Design the front wall of a humanoid's pelvis. It joins the waist to both hips. Positions in mm: x from the midline, z above the floor.

- Waist-roll module, mounted from behind: axis (0, 1035); 65 pilot; eight M4 on a 75 circle, the first 22.5° off level. Its output face lies 8 ahead of the wall's rear face, and a yoke swings there.
- Two hip carriers end flat against the rear face. M4 threads: (±69.1, 921.8), (±77.7, 934.1), (±85.8, 945.5). Dowels, 4 mm: (±64.0, 914.4), (±95.5, 959.4).
- Cover screws, M3: (0, 875), (0, 890), (±86, 1028).
- The thighs' heads swing close by, between the carriers and the upper cover screws.
- Peak torque about the waist axis: 157 N m. The waist's pitch joint, carried by the yoke, brings up to 157 N m more about a level axis across the robot. This wall alone holds the waist.
- 30 a year.

All the neighbours meet one plane, so a flat plate does the job: 7075-T6, 7 mm thick, about 201 × 210 mm. It stays 1 mm behind the yoke, and 2.8 mm of metal remains under the waist module's sunk heads.

A plate this wide and thin is taped down for milling. The whole outline and all holes can then be cut without clamps in the way.

The outline is an 86 mm ring at the top that spreads to the two hip joints. The waist's torque reaches them as a couple: 157 N m / 0.155 m = 1.0 kN a side, on three M4 screws and two dowels. The pitch joint's torque bends the plate across its thickness. Under the waist module the plate narrows to 124 mm: 157 N m / (124 × 7² / 6 mm³) = 155 MPa, against a yield of about 500 MPa.

Hollows of 19 mm radius cut into both flanks give the thighs' heads their room and leave short wings for the upper cover screws. A tongue at the bottom carries the other two. A triangular window with 7 mm corners, between the hips, saves weight.

CAD program (FreeCAD, mm):

```python
"""Pelvis front plate."""

import math
import FreeCAD as App
import Part
from FreeCAD import Vector

Y = Vector(0, 1, 0)
CLEAR = {2: 2.4, 2.5: 2.9, 3: 3.4, 4: 4.5, 5: 5.5, 6: 6.6}
SINK = {2.5: 5, 3: 6, 4: 7.5, 5: 9}
SUNK = 0.2  # a sunk head lies this far under the face
LEAD = 0.5  # lead-in chamfers

# The large joint module
D = 85  # outside
PLATE = 7  # thickness of the ring that it is bolted into
PILOT = 65  # mounting: pilot, bolt circle, thread, screws in front
PCD = 75
SCREW = 4
COUNT = 8
FACE = -PLATE - 1  # mounting face
RING = D / 2 + 0.5  # radius of a mounting ring

HIP_X = 110
HIP_Z = 920
HIP_SLANT = 35
ROLL_Z = 1035
DOWEL = 4
HIP_AXIS = Vector(math.cos(math.radians(HIP_SLANT)), 0, -math.sin(math.radians(HIP_SLANT)))
HIP_UP = HIP_AXIS.cross(Y)
HIP = Vector(HIP_X, 0, HIP_Z)
HIP_REACH = 30
PELVIS_HALF = 45
HIP_RING_SCREWS = (-22, -7, 7)
HIP_RING_DOWELS = (-31, 24)
PELVIS_POSTS = [(0, 875), (0, 890), (86, 1028)]
FRONT = -PELVIS_HALF - PLATE  # y of the plate's front face


def polar(r, angle):
    return r * math.cos(math.radians(angle)), r * math.sin(math.radians(angle))


def bolt_circle(d, count):
    return [polar(d / 2, (k + 0.5) * 360 / count) for k in range(count)]


def outline(*rounds):
    """A face whose edge runs anticlockwise round circles (x, z, radius), as a belt does; a negative radius is a hollow."""
    normals = [math.degrees(math.atan2(b[1] - a[1], b[0] - a[0]) - math.acos((a[2] - b[2]) / math.dist(a[:2], b[:2])))
               for a, b in zip(rounds, rounds[1:] + rounds[:1])]

    def on(c, angle):
        x, z = polar(c[2], angle)
        return Vector(c[0] + x, FRONT, c[1] + z)

    edges = []
    for k, c in enumerate(rounds):
        come, go = normals[k - 1], normals[k]
        turn = (go - come) % 360 - 360 * (c[2] < 0)
        edges.append(Part.Arc(on(c, come), on(c, come + turn / 2), on(c, go)).toShape())
        edges.append(Part.makeLine(on(c, go), on(rounds[(k + 1) % len(rounds)], go)))
    return Part.Face(Part.Wire(edges))


def window(radius, *corners):
    """A prism through the plate, on a polygon with round corners."""
    points = [Vector(x, FRONT, z) for x, z in corners]
    prism = Part.Face(Part.makePolygon(points + points[:1])).extrude(Y * PLATE)
    return prism.makeFillet(radius, [e for e in prism.Edges if e.BoundBox.YLength > PLATE / 2])


def both_sides(*rounds):
    """The right half of an outline, from below upward, with its mirror image."""
    return (*rounds, *[(-c[0], *c[1:]) for c in rounds[::-1] if c[0]])


def drill(points, d, depth):
    """Round holes from the front face inward."""
    return [Part.makeCylinder(d / 2, depth, Vector(x, FRONT, z), Y) for x, z in points]


def mirrored(points):
    return [*points, *[(-x, z) for x, z in points if x]]


HIP_RING_MIDDLE = HIP + HIP_AXIS * (FACE + PLATE / 2 - HIP_REACH)
HIP_RING_HOLES, HIP_RING_PINS = (
    [((HIP_RING_MIDDLE + HIP_UP * u).x, (HIP_RING_MIDDLE + HIP_UP * u).z) for u in row]
    for row in (HIP_RING_SCREWS, HIP_RING_DOWELS)
)

# A plate across the ends of both hip rings, with lugs for the shell and a bay for each thigh's head
(_, crotch), _, wing = PELVIS_POSTS
plate = outline(*both_sides(
    (0, crotch, 7),
    (32, 886, -22),
    (*HIP_RING_PINS[0], 6),
    (*HIP_RING_PINS[1], 5),
    (81, 984, -19),
    (*wing, 7),
    (64, 1062, -22),
    (0, ROLL_Z, RING),
)).extrude(Y * PLATE)
plate = plate.cut(window(7, (-36, 928), (36, 928), (0, 976)))
plate = plate.cut(
    drill(mirrored(HIP_RING_HOLES), CLEAR[4], PLATE)
    + drill(mirrored(HIP_RING_PINS), DOWEL, PLATE)
    + drill(mirrored(PELVIS_POSTS), 3, PLATE)
)

# Pilot bore and sunk screw holes in the ring that a module is bolted to by its gear
plate = plate.cut(drill([(0, ROLL_Z)], PILOT, PLATE))
plate = plate.cut(Part.makeCone(PILOT / 2 + LEAD, PILOT / 2 - LEAD, 2 * LEAD, Vector(0, -PELVIS_HALF, ROLL_Z), -Y))
bolts = [(x, ROLL_Z + z) for x, z in bolt_circle(PCD, COUNT)]
plate = plate.cut(drill(bolts, CLEAR[SCREW], PLATE))
plate = plate.cut(drill(bolts, SINK[SCREW], SCREW + SUNK))

result = plate
Part.show(result)
```
